This leg joins a walking robot's torso and foot. Datum: ankle axis, mid-leg, front −y; mm. The torso's floor is at z 41.6. Its hip servo's shaft points down at y −2; the gear cover ends at z 41, the horn (7 mm hub, 11 mm arm) at z 36.3. The floor has a 134° sector in front, radius 11.8, for a 47° stop, and a lead slot behind, 4.2 wide at radius 15.4. An SG90 ankle servo lies on the axis, shaft rearward, cover ending at y 18.7, case up; its 7.6 by 2.5 plug goes up through that slot. The foot slides on from below: 5 mm pin, y −11.1 to −8.5; lugs facing y −11.1 and 19.2, 9.6 high; outer wall x 12.4; sole z −14. It rolls 60° outer edge down, 35° up. Load 2.75 N; servos stall at 0.18 N m. 200 a year.

The leg is a PLA housing round its servo, 20 wide, 32 deep and 53.2 mm long below its stop lug. It prints on its back, so layers run along it, with support in the servo's pocket, under the stop lug, which juts out 2.6 mm some 29 mm above the bed, and under the pocket's two side walls, whose rounded edges start 0.3 mm above it.

The servo goes in from behind until its flange meets two seats, and one tapping screw holds it. In front, a 2.4 mm wall has a fork open downward. The foot's pin slides up into it and takes bending off the shaft. The lower corners are rounded by 7.8 mm. Square ones would reach 15.6 mm from the axis and strike the foot's wall at 12.4.

The hip's horn lies in a pocket in the top, over a 2 mm web. Its screw is driven up a 4.8 mm bore before the servo goes in. A lug 40° wide runs in the floor's sector: (134 − 40) / 2 = 47° each way.

The plug passes straight up from the pocket, and the lead is then laid through a 3 mm slit into a groove.

CAD program (build123d, mm):

```python
"""Leg."""

import math
from functools import cache
from build123d import *

PLAY = 0.2  # on each side, between a print and what it takes
LEAD_IN = 0.4
PILOT_D = 1.6
CLEAR_D = 2.4
RECESS_D = 4.6
LONG_SCREW = 8
SERVO_L, SERVO_W, SERVO_H, SERVO_END = 22.6, 12.2, 22.7, 6
COVER_D, COVER_H, IDLER_D, IDLER_X = 11.6, 4, 5.6, 6
FLANGE_L, FLANGE_T, FLANGE_DROP, FLANGE_PITCH = 32.2, 2.5, 4.3, 27.8
SPLINE_H = 3.2
SERVO_FAR = SERVO_L - SERVO_END
SERVO_MID = SERVO_L / 2 - SERVO_END
SERVO_BASE = -COVER_H - SERVO_H
FLANGE_TOP = -COVER_H - FLANGE_DROP
FLANGE_UNDER = FLANGE_TOP - FLANGE_T
FLANGE_ENDS = (SERVO_MID - FLANGE_L / 2, SERVO_MID + FLANGE_L / 2)
FLANGE_HOLES = (SERVO_MID - FLANGE_PITCH / 2, SERVO_MID + FLANGE_PITCH / 2)
LEAD_Z, LEAD_T, LEAD_BEND = SERVO_BASE + 3, 1.1, 3.6  # its flat three-wire lead, which leaves with the wires side by side across the case
HUB_D, HUB_GAP, HORN_T, HORN_L, HORN_TIP_D = 7, 0.3, 1.5, 11, 4.4
HORN_TOP = SPLINE_H + HORN_T
WEB, BRIDGE_STEP = 2, 0.25
HORN_SEAT = HORN_TOP + WEB
TORSO_H = 42.4
HIP_Y, HIP_Z = -2, -43
HIP_GAP = 0.4  # a knocked leg leans on the torso's floor after 2 degrees, which spares the servo's spline
LEG_LEAD_R = 15.4
LEG_LEAD_W = 4.2
LEG_LEAD_L = 9
HIP_STOP, STOP_R, STOP_ARC, STOP_H = 47, (9.4, 11.4), 40, 2.6  # a lug on the leg stops the hip while the lead's slots in leg and floor still share 18 mm2
BUNDLE_T = 3 * LEAD_T
ANKLE_Z = -84
LEG_W, LEG_FRONT, LEG_BACK, LEG_BACK_ROUND = 20, -14, 18, 5
LEG_TOP = -TORSO_H - HIP_GAP - ANKLE_Z
LEG_END, LEG_END_ROUND = 12, 7.8
NOTCH_Y, NOTCH_Z = -10.6, 10.2
WINDOW_D, WINDOW_Y, WINDOW_Z = 11, 7.5, 28.6
ANKLE_SERVO_Y, LAYING_SLIT = 18.7, 3
PIVOT_D = 5
PIVOT_FLARE = 18
DRIVER_D = 4.8
ANKLE_SERVO = Plane((0, ANKLE_SERVO_Y, 0), (0, 0, 1), (0, 1, 0)).location
LEG_HORN = Plane((0, HIP_Y, HIP_Z - ANKLE_Z), (0, 1, 0), (0, 0, -1)).location
ON_BASE = (Align.CENTER, Align.CENTER, Align.MIN)


def tan(degrees):
    return math.tan(math.radians(degrees))


def both(half):
    return (-half, half)


def block(xs, ys, zs, mode=Mode.ADD):
    """A box between two values of x, of y and of z."""
    with Locations(tuple(sum(span) / 2 for span in (xs, ys, zs))):
        Box(*(abs(b - a) for a, b in (xs, ys, zs)), mode=mode)


def rod(x, y, zs, d, mode=Mode.ADD):
    """An upright cylinder between two values of z."""
    with Locations((x, y, min(zs))):
        Cylinder(d / 2, abs(zs[1] - zs[0]), align=ON_BASE, mode=mode)


def rounded_outline(corners, plane=Plane.XY):
    """A sketch through corners (u, v) or (u, v, radius)."""
    with BuildSketch(plane) as sketch:
        with BuildLine():
            Polyline(*[c[:2] for c in corners], close=True)
        make_face()
        for u, v, radius in (c for c in corners if len(c) == 3):
            fillet(sketch.vertices().sort_by_distance((u, v, 0))[0], radius)
    return sketch.sketch


def arc_slot(centre, radius, width, arc, z, toward=90):
    """A curved slot about an upright axis; behind it, unless `toward` gives another bearing."""
    with BuildSketch(Plane.XY.offset(z)) as sketch:
        with BuildLine(mode=Mode.PRIVATE) as path:
            CenterArc(centre, radius, toward - arc / 2, arc)
        SlotArc(path.wire(), width)
    return sketch.sketch


def sector(centre, radii, arc, z):
    """A sector about an upright axis, in front of it, between two radii."""
    with BuildSketch(Plane.XY.offset(z)) as sketch, Locations(centre):
        Circle(radii[1])
        reach = 2 * radii[1]
        Polygon((0, 0), (-reach * tan(arc / 2), -reach), (reach * tan(arc / 2), -reach), align=None, mode=Mode.INTERSECT)
        if radii[0]:
            Circle(radii[0], mode=Mode.SUBTRACT)
    return sketch.sketch


def lead_way(outline, zs):
    """A way for leads through a wall between two values of z, with both edges chamfered. outline(grow, z) gives its section."""
    low, high = zs
    with BuildPart() as way_through:
        loft([outline(grow, z) for grow, z in ((LEAD_IN, low), (0, low + LEAD_IN), (0, high - LEAD_IN), (LEAD_IN, high))], ruled=True)
    return way_through.part


def slot_outline(y, size, z):
    with BuildSketch(Plane.XY.offset(z)) as sketch, Locations((0, y)):
        RectangleRounded(*size, min(size) / 5)
    return sketch.sketch


def horn_outline(play, z):
    with BuildSketch(Plane.XY.offset(z)) as sketch:
        Circle(HUB_D / 2 + play)
        tip, root = HORN_TIP_D / 2 + play, HUB_D / 2 - 0.5 + play
        Polygon((0, -root), (HORN_L + play, -tip), (HORN_L + play, tip), (0, root), align=None)
    return sketch.sketch


@cache
def bridged_hole(span, length):
    """A screw's hole over a hollow that is `span` wide: a slot and a square let the printer bridge round it where the hole prints upright. In the leg, which prints on its back, they do nothing."""
    half = CLEAR_D / 2 + 0.1
    with BuildPart() as hole:
        rod(0, 0, (0, length), CLEAR_D)
        block(both(half), both(span / 2), (0, BRIDGE_STEP))
        block(both(half), both(half), (0, 2 * BRIDGE_STEP))
    return hole.part


@cache
def horn_pocket(mouth, recess):
    """What a link leaves free for horn and horn screw. mouth: where the link's face lies along the shaft; recess: room over the screw's head."""
    with BuildPart() as pocket:
        extrude(horn_outline(PLAY, mouth - 1), HORN_TOP - mouth + 1)
        loft([horn_outline(PLAY + LEAD_IN + 0.1, mouth - 0.1), horn_outline(PLAY, mouth + LEAD_IN)], ruled=True)
        add(Pos(0, 0, HORN_TOP) * bridged_hole(HUB_D - PLAY, WEB))
        rod(0, 0, (HORN_SEAT, HORN_SEAT + recess), RECESS_D)
    return pocket.part


@cache
def pilot(depth):
    """A pilot hole for a tapping screw, from z = 0 down, with its lead-in."""
    r = PILOT_D / 2
    with BuildPart() as hole:
        revolve(rounded_outline([(0, 0), (0, -depth), (r, -depth), (r, -LEAD_IN), (r + LEAD_IN, 0)], Plane.XZ), Axis.Z)
    return hole.part


def flange_screws(servo, joint):
    """Where the screws bear on a servo's flange. An ankle takes one, from the shaft's side; a shoulder has a clamp in their place."""
    if joint == "ankle":
        return [servo * Pos(FLANGE_HOLES[1], 0, FLANGE_TOP)]
    return [servo * Location((x, 0, FLANGE_UNDER), (180, 0, 0)) for x in FLANGE_HOLES if joint != "shoulder"]


def flange_pilots(servo, joint):
    for place in flange_screws(servo, joint):
        add(place * Pos(0, 0, -FLANGE_T) * pilot(LONG_SCREW - FLANGE_T + 0.8), mode=Mode.SUBTRACT)


half, pocket = LEG_W / 2, SERVO_W / 2 + PLAY
base_y, flange_y = ANKLE_SERVO_Y + SERVO_BASE - PLAY, ANKLE_SERVO_Y + FLANGE_UNDER
roof_z, lead_y, groove_x = HIP_Z - ANKLE_Z - HORN_SEAT, ANKLE_SERVO_Y + LEAD_Z, 2 * LEAD_BEND + 0.9
with BuildPart() as leg:
    with BuildSketch(Plane.XY.offset(-LEG_END)):
        with BuildLine():
            ThreePointArc((-half, LEG_FRONT + half), (0, LEG_FRONT), (half, LEG_FRONT + half))
            FilletPolyline((half, LEG_FRONT + half), (half, LEG_BACK), (-half, LEG_BACK), (-half, LEG_FRONT + half), radius=LEG_BACK_ROUND)
        make_face()
    extrude(amount=LEG_TOP + LEG_END)
    chamfer(leg.faces().sort_by(Axis.Z)[-1].edges(), LEAD_IN)
    extrude(rounded_outline([(-half - 0.2, LEG_TOP), (-half - 0.2, -LEG_END, LEG_END_ROUND), (half + 0.2, -LEG_END, LEG_END_ROUND), (half + 0.2, LEG_TOP)], Plane.XZ),
            LEG_BACK + 1, both=True, mode=Mode.INTERSECT)
    block(both(half), (LEG_FRONT, NOTCH_Y), (-LEG_END, NOTCH_Z), Mode.SUBTRACT)

    # The ankle servo goes in from behind, until its flange lies on two seats
    block(both(pocket), (base_y, LEG_BACK), (-SERVO_END - PLAY, SERVO_FAR + PLAY), Mode.SUBTRACT)
    mouth = [(pocket, flange_y), (pocket, LEG_BACK - 0.8), (pocket + 0.8, LEG_BACK)]
    extrude(rounded_outline(mouth + [(-x, y) for x, y in mouth[::-1]], Plane.XY.offset(-LEG_END)), LEG_END + FLANGE_ENDS[1] + PLAY, dir=(0, 0, 1), mode=Mode.SUBTRACT)
    flange_pilots(ANKLE_SERVO, "ankle")

    # Fork for the foot's pivot, open downward
    r, flare = PIVOT_D / 2 + PLAY, LEG_END * tan(PIVOT_FLARE)
    with BuildSketch(Plane.XZ.offset(-base_y)):
        Circle(r)
        Polygon((-r, 0), (-r - flare, -LEG_END), (r + flare, -LEG_END), (r, 0), align=None)
    extrude(amount=base_y - NOTCH_Y, mode=Mode.SUBTRACT)

    # The hip's horn lies in the top, in a recess for the gear cover; its screw is driven up through the empty leg
    add(LEG_HORN * horn_pocket(HIP_Z - ANKLE_Z - LEG_TOP, 2), mode=Mode.SUBTRACT)
    cover_z = HIP_Z - ANKLE_Z - HUB_GAP
    rod(0, HIP_Y, (cover_z, LEG_TOP), COVER_D + 4 * PLAY, Mode.SUBTRACT)
    extrude(arc_slot((0, HIP_Y), IDLER_X, IDLER_D + 4 * PLAY, 2 * HIP_STOP, cover_z, -90), LEG_TOP - cover_z, dir=(0, 0, 1), mode=Mode.SUBTRACT)
    rod(0, HIP_Y, (-LEG_END, roof_z), DRIVER_D, Mode.SUBTRACT)
    extrude(sector((0, HIP_Y), STOP_R, STOP_ARC, LEG_TOP), STOP_H, dir=(0, 0, 1))  # the hip's stop lug

    # The ankle's lead leaves the servo's end into a channel that clears its whole width, and runs up a groove to a chamber and out of the top
    channel_x = -BUNDLE_T / 2 - 2 * PLAY
    with BuildSketch(Plane.XZ.offset(-base_y)), Locations(((channel_x + groove_x) / 2, -SERVO_END)):
        SlotOverall(groove_x - channel_x, 2 * (groove_x - LEAD_BEND))
    extrude(amount=flange_y - base_y, dir=(0, 1, 0), mode=Mode.SUBTRACT)
    block((pocket - 1.8, groove_x), (base_y, lead_y + 6.4), (-SERVO_END, roof_z - 4), Mode.SUBTRACT)
    block(both(pocket), (base_y, LEG_BACK - 2), (FLANGE_ENDS[1] + 1.8, roof_z), Mode.SUBTRACT)
    # Its plug goes straight up from the servo's open pocket into the torso, and the lead is then laid forward into the groove through a slit
    plug_y = HIP_Y + LEG_LEAD_R
    block(both(LEG_LEAD_L / 2), (flange_y, plug_y + LEG_LEAD_W / 2), (SERVO_FAR, roof_z), Mode.SUBTRACT)
    block((pocket - LAYING_SLIT, pocket), (base_y, plug_y), (SERVO_FAR, roof_z), Mode.SUBTRACT)
    add(lead_way(lambda grow, z: slot_outline(plug_y, (LEG_LEAD_L + 2 * grow, LEG_LEAD_W + 2 * grow), z), (roof_z, LEG_TOP)), mode=Mode.SUBTRACT)
    with Locations(Location((0, WINDOW_Y, WINDOW_Z), (0, 90, 0))):
        Cylinder(WINDOW_D / 2, half, align=ON_BASE, mode=Mode.SUBTRACT)

result = leg.part
```
